A quadcopter of 695 g lands on its motor arms, and this part stands between arm and ground. The arm ends in a flat six-sided pad, 13.2 mm from centre to corner, with a 6.5 mm hole in its middle that opens into the motor.

Four M2 screws come up through the part and the pad into the motor, 8.5 mm from the centre and 90° apart; one corner of the pad lies 15° from a screw. Their heads are 3.8 mm wide and 1.2 mm high. Each head bears on a steel sleeve, 3 mm outside and 1.5 mm long, which stands against the pad. The heads mustn't touch the ground.

A hard landing puts 68 N on one of them. Floors may be polished, and outdoors there is grit. 20,000 a year.

The part should grip a floor without marking it and take knocks, so I mould it in TPU. The quantity pays for a simple tool: the top face is flat, and the sides have 2° of draft.

The height is 3 mm: 1.5 for the sleeve, 1.2 for the screw head and 0.3 to keep the head off the ground. Each head lies in a 4.2 mm recess. Above it, a 2.9 mm hole grips the 3 mm sleeve, so the sleeves stay in during assembly. The screws clamp on steel and not on soft plastic, which would creep.

The outline follows the pad, with corners rounded to 1.5 mm. There is no hole in the middle, so the foot closes the pad's opening against grit. On this area 68 N makes about 0.2 MPa: the foot softens the contact, but doesn't absorb much of a hard landing.

The model, in CadQuery:

```python
"""Foot."""

from math import cos, pi, radians, sin, sqrt, tan
import cadquery as cq

FOOT_T = 3
PAD_R = 13.2
PAD_TURN = 15
MOTOR_PATTERN = 12  # square of the four M2 motor screws, corners on the axes
MOTOR_PCR = MOTOR_PATTERN / sqrt(2)
RECESS_D = 4.2
LIMITER_D, LIMITER_L, LIMITER_GRIP = 3, 1.5, 0.1  # steel sleeves carry the screw heads' load through the foot
RECESS_H = FOOT_T - LIMITER_L  # height of the screw heads' seat; a shorter sleeve brings the screws' ends nearer to the motor's windings, which lie 0.9 above them
MOTOR_HOLES = [(MOTOR_PCR, 0), (0, MOTOR_PCR), (-MOTOR_PCR, 0), (0, -MOTOR_PCR)]


def pad(inset):
    """Rounded hexagon, its sides moved inward by inset."""
    r = PAD_R - inset / cos(pi / 6)
    angles = [radians(PAD_TURN + 60 * i) for i in range(6)]
    points = [(r * cos(a), r * sin(a)) for a in angles]
    return cq.Sketch().polygon(points + points[:1]).vertices().fillet(1.5 - inset)


bottom = pad(FOOT_T * tan(radians(2)))
top = pad(0).moved(cq.Location(cq.Vector(0, 0, FOOT_T)))

result = (
    cq.Workplane("XY")
    .placeSketch(bottom, top)
    .loft(ruled=True)
    .faces("<Z")
    .edges()
    .chamfer(0.3)
    .faces("<Z")
    .workplane(origin=(0, 0, 0))
    .pushPoints(MOTOR_HOLES)
    .cboreHole(LIMITER_D - LIMITER_GRIP, RECESS_D, RECESS_H)
)
```
